- A cabinet stands on a plywood base board whose cut edge shows and gets kicked and mopped. This part covers that edge.
- Board: 500 mm wide, 528 mm deep, 18 mm thick; front corners R40, rear corners square.
- Cover both sides and the front in one run, ending flush with the rear edge.
- A flat brass bead, 5 mm wide, is glued on the outside all the way round. Its middle is 5 mm above the board's mid-thickness, and it needs a flat seat.
- The board takes glue. No fixings should show.
- Quantity: 60 a year.

Black PVC edging strip takes knocks and wet mops, and it softens enough with heat to follow the corners. It is warmed, bent round a former and glued on, so no tool is needed beyond the former.

The section is 18 mm high, like the board, and 3 mm thick. At the corners its middle line runs at R41.5, so the outer skin stretches by 1.5 / 41.5 = 3.6 per cent, which warm PVC follows.

The edges are rounded to 1 mm. That leaves a flat face up to 8 mm above the middle. The brass bead reaches 7.5 mm, so it lies wholly on the flat.

One strip of about 1.53 m makes the whole run, with both ends at the back and no joint in sight.

The part in CadQuery (millimetres):

```python
"""Base trim."""

import cadquery as cq

WIDTH, REAR = 500, 250
HALF = WIDTH / 2
BASE_T, BASE_FRONT, BASE_R = 18, -278, 40
TRIM_T, TRIM_R = 3, 1


def rim(front, end, radius, out):
    """The line round a board's front, moved out by that much."""
    x, y, r = HALF + out, front - out, radius + out
    return (
        cq.Workplane("XY")
        .moveTo(-x, end)
        .lineTo(-x, y + r)
        .tangentArcPoint((-x + r, y), relative=False)
        .lineTo(x - r, y)
        .tangentArcPoint((x, y + r), relative=False)
        .lineTo(x, end)
    )


path = rim(BASE_FRONT, REAR, BASE_R, TRIM_T / 2)
section = cq.Sketch().rect(TRIM_T, BASE_T).vertices().fillet(TRIM_R)

result = (
    cq.Workplane("XZ", origin=(-HALF - TRIM_T / 2, REAR, 0))
    .placeSketch(section)
    .sweep(path)
)
```
